A robot carries its screen on a welded steel frame at the rear. Between the two corner posts we need one more upright, which also hides the leads to the screen.

It stands on a steel deck and ends under a cross tube 513.25 mm higher. Measured from the post's axis, the deck has a 20 mm hole for the leads, and the cross tube's lower wall has one of 28 mm. Both must open into the post. The deck is flat only to 18.3 mm behind the axis, where it bends down. The leads are 6 and 2.5 mm thick.

When someone pushes the screen, this upright's share is about 30 N, acting 0.6 m above the deck. It is welded in, stands in view and is wiped with disinfectant. 200 a year.

A closed tube carries the load and is the cable duct at once, so I take square mild steel tube and weld it at both ends.

The size follows from the holes and the deck. The inside must clear the 28 mm hole, and half the outside must stay under 18.3 mm to keep off the bend. Tube of 34.9 mm with a 1.5 mm wall is 31.9 mm inside and reaches 17.5 mm back, so it meets both.

Strength is no issue: 30 N × 600 mm / 2,040 mm³ = 9 MPa. The wall is there for welding.

The tube is sawn square to 513.25 mm and needs no holes, because the leads enter and leave through its open ends. White powder goes on after the frame is welded.

The model, in CadQuery:

```python
"""Middle post."""

import cadquery as cq

BASE_H = 300
MID_POST = 34.925
BRIDGE_H = 31.75
TUBE_WALL = 1.5
TUBE_R = 3
FRAME_H = 845
MID_POST_L = FRAME_H - BRIDGE_H - BASE_H


def box_tube(w, h, length, plane="XY"):
    outer = cq.Workplane(plane).rect(w, h).extrude(length).edges("|Z").fillet(TUBE_R)
    inner = (
        cq.Workplane(plane)
        .rect(w - 2 * TUBE_WALL, h - 2 * TUBE_WALL)
        .extrude(length)
        .edges("|Z")
        .fillet(TUBE_R - TUBE_WALL)
    )
    return outer.cut(inner)


result = box_tube(MID_POST, MID_POST, MID_POST_L)
```
